A robot's plastic chest panel has to be held at a fixed distance in front of its steel frame. Four short distance pieces do this, so we need 400 a year.

For each, the datum is the front face of a 3 mm frame bar, at the centre of a 4.5 mm hole meant for an M4 screw from behind. The back of the chest panel, smooth painted-side-out ABS, lies parallel to the bar and 37.1 mm in front of it. No screw head may show on the panel's front. A slot in the panel passes 18 mm from the piece's axis.

A guest's hand may push or pull the panel with 100 N, and in the worst case one piece takes it all. The panel comes off now and then for service, at the screw.

Nothing may show in front, so this piece is glued to the panel and screwed at the frame. ABS bonds well to an ABS panel, and 400 small pieces a year can be filament printed without tooling.

It is 37 mm long, which leaves 0.1 mm for the glue. The foot is 16 mm across and 4 mm thick, and stays clear of the slot. A 100 N pull spreads over 201 mm² of glue, or 0.5 MPa. A cone leads from the foot to a 12 mm stem, and spares the pull a sharp corner there. The piece only narrows upward, so it prints upright on the foot without support.

The other end has a 5 mm hole, 9.5 mm deep, for a melted-in M4 brass insert, since the screw is undone in service. The wall around it is 3.5 mm. There a pull of 100 N gives about 1.1 MPa across the layers.

The part in build123d (millimetres):

```python
"""Chest pillar. z = 0 is the foot's glued face, and z points to the frame bar, whose front face, the brief's datum, is at z = 37."""

from functools import cache
from build123d import *

CHEST_Y = 127
RECESS_DEPTH = 22
INSERT_LEN = {3: 6, 4: 8, 5: 8, 6: 10}  # knurled inserts, in a hole of d + 1
POSTS = (150, 110)
TUBE = 20
SHEET = 3  # the frame bar's thickness
PILLAR_FOOT, PILLAR_D = (16, 4), 12


def half_section(points):
    """The section of a turned piece, from its corners (radius, z)."""
    with BuildSketch(Plane.XZ) as section:
        Polygon(*points, align=None)
    return section.sketch


def insert_hole(d):
    with BuildPart() as hole:
        Cylinder((d + 1) / 2, 2 * INSERT_LEN[d] + 3)
    return hole.part


PILLAR_Y = POSTS[1] / 2 + TUBE / 2 + SHEET  # the frame bar's front face, from the robot's middle
PILLAR_LEN = CHEST_Y - RECESS_DEPTH - PILLAR_Y


@cache
def make_chest_pillar():
    foot_r, foot_t = PILLAR_FOOT[0] / 2, PILLAR_FOOT[1]
    with BuildPart() as pillar:
        revolve(half_section([(0, 0), (foot_r, 0), (foot_r, foot_t), (PILLAR_D / 2, 2 * foot_t), (PILLAR_D / 2, PILLAR_LEN), (0, PILLAR_LEN)]), Axis.Z)
        with Locations((0, 0, PILLAR_LEN)):
            add(insert_hole(4), mode=Mode.SUBTRACT)
    return pillar.part


result = make_chest_pillar()
```
